A gripper's jaws are driven by this piston, which moves 6.7 mm in a 43 mm bore under filtered air at up to 8 bar. Measured up from its lower stop face, it rests on a flat floor with a 1.5 mm air hole in the bore's wall centred at 1 mm, while at the top of its stroke a 20 mm boss stops it at 3.5 mm and the flat face round that boss lies at 7.3 mm. It carries a 40 x 1.8 O-ring, a 40 x 32 x 2 mm ring magnet for outside switches, and a guided rod with a 7.5 mm square socket, 2.8 mm deep with 2 mm corner radii, held by an M5 x 12 countersunk screw from below; 1,000 are needed a year.

Stainless 303 turns well and is non-magnetic, so the piston does not short the magnet's field. It is turned from bar, and the dish round the square pilot is milled.

The rim is 42.5 mm, 0.25 mm clear of the bore all round, because the rod does the guiding. The O-ring groove starts 1.8 mm up, just above the air hole's top edge at 1.75 mm. Its 39.8 mm floor squeezes the cord by 11%. An 18 mm stop stands 0.5 mm proud underneath, so air reaches the face from the first moment.

A 21 mm dish takes in the boss and keeps the piston 6.8 mm high. In it, a 7.44 mm square centres the rod and stops it turning with the screw. The magnet sits on a ledge round a 31.8 mm hub. Two 3 mm holes underneath take a pin spanner.

CAD program (build123d, mm):

```python
"""Piston."""

from math import cos, radians, sin, tan
from build123d import *

STROKE = 6
LOST_MOTION = 0.3  # play at the levers' tips and eyes, which the piston takes up before a jaw follows
TRAVEL = STROKE + LOST_MOTION
BORE_D = 43
ROD_ARM, JAW_ARM = 8.5, 8  # the lever's two arms
PISTON_STROKE = TRAVEL * ROD_ARM / JAW_ARM
PLAY = 0.06  # the square pilot is this much narrower than the rod's socket
LEAD_IN = 0.3
DRILL_POINT = 140
PISTON_GLAND_D = 39.8
PISTON_GLAND_W, GLAND_W = 2.4, 2
SPIGOT_H = 5
BOSS_D = 20
BOSS_H = 8.8
CYLINDER_H = 22
FLOOR = 3
PISTON_D = BORE_D - 0.5  # the rod's two guides keep the rim off the bore
STOP_D, STOP_H = 18, 0.5
PISTON_H = CYLINDER_H - SPIGOT_H - FLOOR - PISTON_STROKE - STOP_H
PISTON_GLAND_Z = 3
MAGNET_BORE = 32
MAGNET_Z = 5
MAGNET_HUB_D = MAGNET_BORE - 0.2
DISH_D, DISH_Z = BOSS_D + 1, CYLINDER_H - BOSS_H - FLOOR - PISTON_STROKE
SQUARE_W, SQUARE_R, SQUARE_H = 7.5, 2, 2.5  # centres the rod and keeps it from turning with the screw
TIE_HEAD_D = 11.2
TIE_CLEAR_D, TIE_SINK = 5.3, 0.2
SPANNER_R, SPANNER_D, SPANNER_DEPTH = 14, 3, 3  # two holes hold the piston while its screw is tightened


def polar(angle, along, across=0, z=0):
    """The point so far along a ray from the axis, and so far to its left."""
    c, s = cos(radians(angle)), sin(radians(angle))
    return (along * c - across * s, along * s + across * c, z)


def below(angle, radius):
    return Plane(polar(angle, radius), z_dir=(0, 0, -1))


def point_length(d, angle=DRILL_POINT):
    return d / 2 / tan(radians(angle / 2))


def hole_form(*steps, point=DRILL_POINT, chamfered=None):
    """A stepped hole down from z = 0: (diameter, depth) for each step, a drill point, and a lead-in on one step."""
    outline, top = [(0, 0)], 0
    for k, (d, depth) in enumerate(steps):
        outline += [(d / 2 + LEAD_IN, -top), (d / 2, -top - LEAD_IN)] if k == chamfered else [(d / 2, -top)]
        outline.append((d / 2, -depth))
        top = depth
    with BuildPart(mode=Mode.PRIVATE) as form:
        with BuildSketch(Plane.XZ):
            Polygon(*dict.fromkeys(outline), (0, -top - point_length(d, point)), align=None)
        revolve(axis=Axis.Z)
    return form.part


def gland(face_d, floor_d, z, width=GLAND_W):
    """The corners of an O-ring groove, going upward."""
    return [(face_d / 2, z - width / 2), (floor_d / 2, z - width / 2), (floor_d / 2, z + width / 2), (face_d / 2, z + width / 2)]


rim, hub = PISTON_D / 2, MAGNET_HUB_D / 2
with BuildPart() as piston:
    with BuildSketch(Plane.XZ):
        Polygon((0, 0), (STOP_D / 2 - STOP_H, 0), (STOP_D / 2, STOP_H), (rim - LEAD_IN, STOP_H), (rim, STOP_H + LEAD_IN),
                *gland(PISTON_D, PISTON_GLAND_D, PISTON_GLAND_Z, PISTON_GLAND_W), (rim, MAGNET_Z - LEAD_IN), (rim - LEAD_IN, MAGNET_Z),
                (hub, MAGNET_Z), (hub, PISTON_H - LEAD_IN), (hub - LEAD_IN, PISTON_H),
                (DISH_D / 2 + LEAD_IN, PISTON_H), (DISH_D / 2, PISTON_H - LEAD_IN), (DISH_D / 2, DISH_Z), (0, DISH_Z), align=None)
    revolve(axis=Axis.Z)
    # Square pilot for the rod
    with BuildSketch(Plane.XY.offset(DISH_Z)):
        RectangleRounded(SQUARE_W - PLAY, SQUARE_W - PLAY, SQUARE_R)
    extrude(amount=SQUARE_H)
    chamfer(piston.edges(Select.LAST).group_by(Axis.Z)[-1], LEAD_IN)
    # Piston screw and spanner holes
    with Locations(below(0, 0)):
        CounterSinkHole(TIE_CLEAR_D / 2, TIE_HEAD_D / 2 + TIE_SINK, counter_sink_angle=90)
    with Locations(*[below(angle, SPANNER_R).offset(-STOP_H) for angle in (0, 180)]):
        add(hole_form((SPANNER_D, SPANNER_DEPTH)), mode=Mode.SUBTRACT)

result = piston.part
```
